Two toothed discs drive each rubber track of a floor robot. They need a hub that carries them on the drive shaft.

Measured along the shaft from its shoulder:

- Shaft: 25 mm, ending at 74 mm, with an M8 thread in its end for a screw and a 38 mm cap that hold the hub on. Its key is DIN 6885, 8 x 7 x 63 mm, 4 mm deep in the shaft.
- Discs: alike, ten teeth, 20 mm thick, bore 56 mm, four 9 mm holes on a 74 mm circle. They stand at 0 to 20 and 56 to 76 mm, with their teeth in line.
- Guide horns on the belt, 33 mm wide, run between the discs and reach in to 54 mm from the axis.
- Torque: 107 N m rated, 200 N m peak, both ways.
- The outer disc comes off for a belt change while the hub stays on.
- Wet cement; 300 a year.

The discs' places fix the length at 76 mm, 2 mm longer than the shaft, so the end cap clamps the hub and not the shaft. I turn it from 6061-T6, broach the keyway and powder coat it. Bore, keyway, spigots, threads and the end faces where shoulder and cap press are masked: powder adds some 0.08 mm a side, and the spigots have only 0.075 mm of play. Under the cap's clamping it would also creep, and slacken the screw. I grease the bare spigots against the cement.

The key decides whether aluminium will do. At 200 N m it pushes with 16 kN on 55 x 3 mm of keyway flank: 97 MPa, about a third of the alloy's yield.

Each end has a spigot 55.85 mm across and 20 mm long to centre a disc. Between them is a collar of 92 mm, 36 mm wide. It clears the horns' tips by 8 mm.

Each face of the collar has four M8 threads, 17 mm deep for aluminium. With their drill points, two opposite holes would need 44 mm and meet inside the collar. I therefore turn one set by 36°, one tooth of the discs, and they pass each other. Each disc has its own screws, so the outer one comes off alone.

CAD program (CadQuery, mm):

```python
"""Sprocket hub. z = 0 in the middle of its length, 38 mm from the shaft's shoulder; +z points to the shaft's end."""

from math import cos, radians, sin, tan
import cadquery as cq

SIDES = (-1, 1)
PITCH = {3: 0.5, 4: 0.7, 5: 0.8, 6: 1, 8: 1.25, 12: 1.75, 16: 2}
TAP_DRILL = {3: 2.5, 4: 3.3, 5: 4.2, 6: 5, 8: 6.8, 12: 10.2, 16: 14}
KEY_W, KEY_H, KEY_SEAT = 8, 7, 4
ALLOY_TAP = 17
SPROCKET_TEETH = 10
SPROCKET_T = 20
HUB_L, HUB_D, SPROCKET_BORE, HUB_PCD = 76, 92, 56, 74
HUB_SPIGOT = SPROCKET_BORE - 0.15


def turned(*corners):
    """A half section (radius, height), revolved about z."""
    return cq.Workplane("XZ").polyline(corners).close().revolve(360, (0, 0), (0, 1))


def blind_hole(*steps, point=140):
    """Steps of (diameter, depth) down from a face; the last ends in the drill's point."""
    points, top = [(0, 0)], 0
    for d, depth in steps:
        points += [(d / 2, -top), (d / 2, -depth)]
        top = depth
    points.append((0, -top - steps[-1][0] / 2 * tan(radians(90 - point / 2))))
    return turned(*points)


def tapped_hole(m, depth, point=140):
    return blind_hole((m, depth), (TAP_DRILL[m], depth + 3 * PITCH[m]), point=point)


def keyway_top(bore):
    return bore / 2 + KEY_H - KEY_SEAT + 0.3


def polar(r, angle):
    return r * cos(radians(angle)), r * sin(radians(angle))


def bolt_circle(pcd, count, start):
    return [polar(pcd / 2, start + 360 * k / count) for k in range(count)]


HUB_BOLTS = {s: bolt_circle(HUB_PCD, 4, 45 + (s < 0) * 360 / SPROCKET_TEETH) for s in SIDES}     # one tooth apart, so that the holes pass each other

half, seat = HUB_L / 2, HUB_L / 2 - SPROCKET_T
end = [(HUB_D / 2, seat - 1), (HUB_D / 2 - 1, seat), (HUB_SPIGOT / 2, seat), (HUB_SPIGOT / 2, half - 1), (HUB_SPIGOT / 2 - 1, half), (13.2, half), (12.5, half - 0.7)]
hub = turned(*end, *[(r, -z) for r, z in reversed(end)])
hub = hub.cut(cq.Workplane("XY").box(keyway_top(25), KEY_W, HUB_L, centered=(False, True, True)))
for s in SIDES:
    hole = tapped_hole(8, ALLOY_TAP)
    if s < 0:
        hole = hole.rotate((0, 0, 0), (1, 0, 0), 180)
    for x, y in HUB_BOLTS[s]:
        hub = hub.cut(hole.translate((x, y, s * seat)))

result = hub
```
